Both drive brackets of a small robot cart stand in one bay of its chassis, whose 3 mm fibreboard floor is too weak alone; this part reinforces it and carries the bracket feet 3 mm above it. Measured from the bay's rear wall and the cart's centre line, the bay is 81 mm long and 194 mm wide between upright walls, and M4 screws come up through the floor at 33.5 and 59.5 mm from the rear wall, 50 and 80 mm to each side. When the cart drops off a sill, each bracket puts a bending moment of 3.2 N m into the floor, across the cart; the cart is used in dry rooms, and two of these parts are needed a year.

The floor needs bending strength across the cart, so I bond a second layer of the same 3 mm MDF to it. Ignoring any help from the walls, and taking off two screw holes, the floor alone would see 3,200 / (71.7 x 3² / 6) = 30 MPa, about what MDF can bear. Glued into one 6 mm plate it sees 7.4 MPa.

One sheet fills the bay instead of two pads under the feet. The strengthening then has no gap on the centre line, where the moment still acts, and the glue area is large. The sheet is 80.7 x 193.7 mm, which leaves 0.15 mm all round to drop it between the walls. It is laser-cut, with eight 4.5 mm clearance holes for the M4 screws.

The model, in FreeCAD:

```python
"""Motor bed.

x runs forward from the cart's origin, so the face of the bay's rear wall lies at x = 93; y = 0 is the centre line, and z = 0 the glued underside.
"""

import FreeCAD as App
import Part
from FreeCAD import Vector

SIDES = (-1, 1)  # right, left
M4_CLEAR = 4.5
THICK, THIN = 6, 3
SLOT_PLAY = 0.3
REAR_X, FRONT_X, CHASSIS_W = -237, 180, 200
CROSS_X = 90
INNER_Y = CHASSIS_W / 2 - THIN
DRIVE_X = 139.5
FOOT_HOLES = [(x, y) for x in (-13, 13) for y in (20, 50)]
BRACKET_Y = CHASSIS_W / 2
WALL_XS = (REAR_X + THICK / 2, CROSS_X, FRONT_X - THICK / 2)
FOOT_SCREWS = [(DRIVE_X + x, side * (BRACKET_Y - y)) for side in SIDES for x, y in FOOT_HOLES]

_, behind, ahead = WALL_XS
length = ahead - behind - THICK - SLOT_PLAY
width = 2 * INNER_Y - SLOT_PLAY
bed = Part.makeBox(length, width, THIN, Vector((behind + ahead) / 2 - length / 2, -width / 2, 0))
holes = [Part.makeCylinder(M4_CLEAR / 2, THIN + 2, Vector(x, y, -1)) for x, y in FOOT_SCREWS]
bed = bed.cut(holes)

result = bed
Part.show(result)
```
